Behind each side vent of an equipment cart stand a fan and a loudspeaker. One bracket holds both; the same piece must serve left and right, 600 a year.

Datum: the floor plate's top is z = 0, the bracket's face toward the vent is y = 0 with y pointing into the cart, and x = 0 is the vent's middle.

- Fan: 60 × 60 × 25 mm, 85 g, four holes on a 50 mm square, centre x −38, z 137, on the inner side. Its through screws end at y 35.
- A duct, 62 mm outside and 57 inside, is bonded to the outer face round the fan's opening.
- Speaker: 90 g, 44 mm cone, two M4 threads 60 mm apart vertically, centre x 36, z 137, also inside.
- Floor plate: M5 threads at x ±50, y 40, screwed from above.

Indoor air, some vibration.

Two light units on an upright face and two screws in the floor call for a plain angle. I cut it by laser from 2 mm galvanised sheet and fold it once, so it needs no coating.

The upright is 144 mm wide and 175 mm high. The fan's opening is 57 mm, the same as the duct's bore, so no step disturbs the air. The speaker's is 46 mm, just clear of its cone. All fixing holes on the upright are 4.5 mm for M4.

The foot is 50 mm deep. That leaves room round the floor screws at y 40, which go down past the fan screws' ends at 35. Their holes are 5.5 mm.

Below the two units a window of 100 × 70 mm lightens the sheet and leaves a 22 mm leg on each side. Left and right need no separate versions, because the piece is simply turned round.

The part in build123d (millimetres):

```python
"""Fan bracket."""

from build123d import *

VENT_Z = 287
FLOOR_Z = 150
FAN_X = -38
SPEAKER_X = 36
BRACKET_T = 2
FAN_WINDOW = (100, 70, 10)
FAN_WINDOW_Z = 57
CLEAR = {2.5: 2.9, 3: 3.4, 4: 4.5, 5: 5.5, 6: 6.6, 8: 9, 12: 13}
X = Vector(1, 0, 0)
Y = Vector(0, 1, 0)
DOWN = (Align.CENTER, Align.CENTER, Align.MAX)


def outline(*corners, plane=Plane.XZ):
    """A closed sketch through corners (u, v); a third number chamfers that corner, a negative one rounds it."""
    with BuildSketch() as sketch:
        with BuildLine():
            Polyline(*[c[:2] for c in corners], close=True)
        make_face()
        for u, v, size in (c for c in corners if len(c) > 2):
            corner = sketch.vertices().sort_by_distance((u, v, 0))[0]
            chamfer(corner, size) if size > 0 else fillet(corner, -size)
    return plane * sketch.sketch


def holes(at, d, depth, counterbore=None, countersink=None, above=0):
    """Holes that go down from each place. counterbore: (diameter, depth); countersink: its diameter, 90 degrees; above: a start clear of a curved face."""
    with Locations(*[p * Pos(0, 0, above) for p in at]):
        Cylinder(d / 2, depth + above, align=DOWN, mode=Mode.SUBTRACT)
        if counterbore:
            Cylinder(counterbore[0] / 2, counterbore[1] + above, align=DOWN, mode=Mode.SUBTRACT)
        if countersink:
            Cone(d / 2, countersink / 2 + above, (countersink - d) / 2 + above, align=DOWN, mode=Mode.SUBTRACT)


def grid(at, spacing):
    return [(at[0] + i * spacing[0] / 2, at[1] + k * spacing[1] / 2) for i in (-1, 1) for k in (-1, 1)]


def frame(origin, x, z):
    return Plane(origin, x_dir=x, z_dir=z).location


FAN_FOOT_SCREWS = [(x, 40) for x in (-50, 50)]


def angle_bracket(width, height, foot=32):
    t = BRACKET_T
    extrude(outline((0, height), (0, 0, -2 * t), (foot, 0), (foot, t), (t, t, -t), (t, height), plane=Plane.YZ), width / 2, both=True)


def on_upright(x, z):
    """A place on the outer face of an angle bracket."""
    return frame((x, 0, z), X, -Y)


FAN_SCREWS, SPEAKER_SCREWS = grid((0, 0), (50, 50)), [(0, -30), (0, 30)]

z = VENT_Z - FLOOR_Z
with BuildPart() as bracket:
    angle_bracket(144, z + 38, 50)
    holes([Pos(*p, BRACKET_T) for p in FAN_FOOT_SCREWS], CLEAR[5], BRACKET_T)
    holes([on_upright(FAN_X, z)], 57, BRACKET_T)
    holes([on_upright(SPEAKER_X, z)], 46, BRACKET_T)
    with BuildSketch(Plane(on_upright(0, FAN_WINDOW_Z))):
        RectangleRounded(*FAN_WINDOW)
    extrude(amount=-BRACKET_T, mode=Mode.SUBTRACT)
    holes([on_upright(FAN_X + x, z + y) for x, y in FAN_SCREWS] + [on_upright(SPEAKER_X + x, z + y) for x, y in SPEAKER_SCREWS], CLEAR[4], BRACKET_T)

result = bracket.part
```
